- Guides a 9 mm wire rope round a bend inside a beam of rectangular tube.
- Datum: the axle's axis and the beam's mid-plane. The tube is 50 wide inside, and its roof is 70 above the axis. The rope comes in through a slot in the roof, 20 wide, over the mid-plane.
- Retaining clips beside the hub need 2 mm on each side. The sheave enters from below through an opening 49.6 wide.
- Two pivot sleeves, 20 across, are fitted through the beam after the sheave, 65 to each side of the axis and 42 above it. Their bosses, 36 across, stand into the tube and leave 36 between them.
- It runs on a bush of 25 bore, 28 outside and 30 long.
- The rope pulls with up to 16 kN and turns by up to 85°, so the axle feels 22 kN. It turns slowly, a part turn per lift.
- Rope bend: at least 12.5 rope diameters across its centre line.
- The rope goes slack at every set-down and must stay in its groove.
- 60 a year, two per product; damp and dusty.

The slack rope is the main risk, so rim and roof work together. At 130 across, the rim leaves 5 mm below the roof, and a 9 mm rope cannot slip sideways over the rim through that. This holds near the top only. Further round, where the rope lies in the groove, the pivot sleeve on that side keeps it in: it stands √(65² + 42²) − 10 − 65 = 2.4 mm off the rim. The roof's slot is narrower than the groove's mouth, so it keeps the rope above the groove.

The groove is 13 deep, which puts the rope's centre line on a diameter of 113, or 12.6 rope diameters. Its bottom radius of 4.8 supports the 9 mm rope without pinching it, and flanks flared by 30° each lead it back in.

The rim is 26 wide. A hub 42 across and 44.5 long fills the beam between the clips, which keeps the groove near the mid-plane. The 28 bore holds the bush, which sees 22 kN / (25 × 30 mm) = 29 MPa.

It is turned from C45 bar, harder than plain structural steel under the rope. Groove and bore are cut in one chucking, so they run true to each other.

The model, in build123d:

```python
"""Wide sheave, lying flat: the axle's axis is z, and the beam's mid-plane is z = 0."""

from math import cos, radians, sin
from build123d import *

ROPE, GROOVE_R, GROOVE_FLARE = 9, 4.8, 30  # the flare is of each flank
SHEAVE_D, ROPE_R = 130, 56.5  # running sheaves: 12.5 ropes at the pitch circle (ISO 16625)
SHEAVE_RIM = 26
SHEAVE_HUB = 42
WIDE = 44.5
BUSH = (25, 28, 30)  # ISO 3547 plain bush
EDGE = 0.5  # lead-in on turned ends


def polar(radius, angle, about=(0, 0)):
    return about[0] + radius * cos(radians(angle)), about[1] + radius * sin(radians(angle))


def round_edges(part):
    return part.edges().filter_by(GeomType.CIRCLE)


def rope_groove(pitch_radius):
    centre = (pitch_radius - ROPE / 2 + GROOVE_R, 0)
    upper, lower = (polar(GROOVE_R, side * (90 + GROOVE_FLARE), centre) for side in (1, -1))
    with BuildSketch(Plane.XZ, mode=Mode.PRIVATE) as groove:
        with BuildLine():
            ThreePointArc(upper, polar(GROOVE_R, 180, centre), lower)
            Polyline(lower, polar(2 * ROPE, -GROOVE_FLARE, lower), polar(2 * ROPE, GROOVE_FLARE, upper), upper)
        make_face()
    return groove.sketch


diameter = SHEAVE_D
pitch_radius = ROPE_R
length = WIDE

with BuildPart() as wheel:
    Cylinder(diameter / 2, SHEAVE_RIM)
    Cylinder(SHEAVE_HUB / 2, length)
    revolve(rope_groove(pitch_radius), Axis.Z, mode=Mode.SUBTRACT)
    Hole(BUSH[1] / 2)
    ends = round_edges(wheel).group_by(Axis.Z)
    chamfer(ends[0] + ends[-1], EDGE)

result = wheel.part
```
